Between two parts of a robot joint runs an open seam, 116 mm across outside. Please design the ring on which it slides shut. On one side is a fixed steel ring with a flat track and, inside it, a guide 110.8 mm across that stands 0.5 mm proud. On the other side a rubber lip presses with 14 N, and turns with your ring at up to 150°/s.

For service the ring is pushed away from the track, over a flange 110.9 mm across, to make room for a spanner. There it may take up no more than 2.5 mm along the axis. It runs dry, among workshop dust and splashes, and should add no drag worth noticing to a joint of 133 N m. Yearly need: 1,500.

Running dry on steel suggests acetal. With 14 N on it and a friction of 0.2, the drag is 14 × 0.2 × 0.057 m = 0.16 N m, about a thousandth of the joint's torque.

The bore is 111.3 mm. That passes the 110.9 mm flange and leaves 0.5 mm of play on the guide, which is enough to keep the ring centred. Outside it is flush with the seam at 116 mm. At 1.7 mm thick it stays within the 2.5 mm allowed when it is pushed aside.

This makes a section of only 2.35 x 1.7 mm on a circle of about 357 mm. Such a thin, long path is hard to fill from a gate and would warp. The ring is therefore turned from tube, faced on its sliding side and parted off.

The part in CadQuery (millimetres):

```python
"""Large sliding ring."""

import cadquery as cq

RING_T = 4.5  # the fixed black ring of a seam
SLIDER_SUNK = 0.5


class Module:
    """Sizes of a joint module, large and small. Z is its axis, from the output to the cap; X is the side port's axis."""

    def __init__(m, name):
        size = lambda large, small: large if name == "Large" else small
        # housing
        m.neck_d = size(116, 76)
        m.nose_z = size(-63, -44.5)
        # side port
        m.recess_d = size(111, 72)
        # keyhole coupling
        m.ring_z = m.nose_z - RING_T
        m.slider_bore, m.slider_z, m.track_z = m.recess_d + 0.3, m.ring_z - size(1.2, 1), m.ring_z + SLIDER_SUNK


LARGE = Module("Large")

m = LARGE

result = (
    cq.Workplane("XY", origin=(0, 0, m.slider_z))
    .circle(m.neck_d / 2)
    .circle(m.slider_bore / 2)
    .extrude(m.track_z - m.slider_z)
)
```
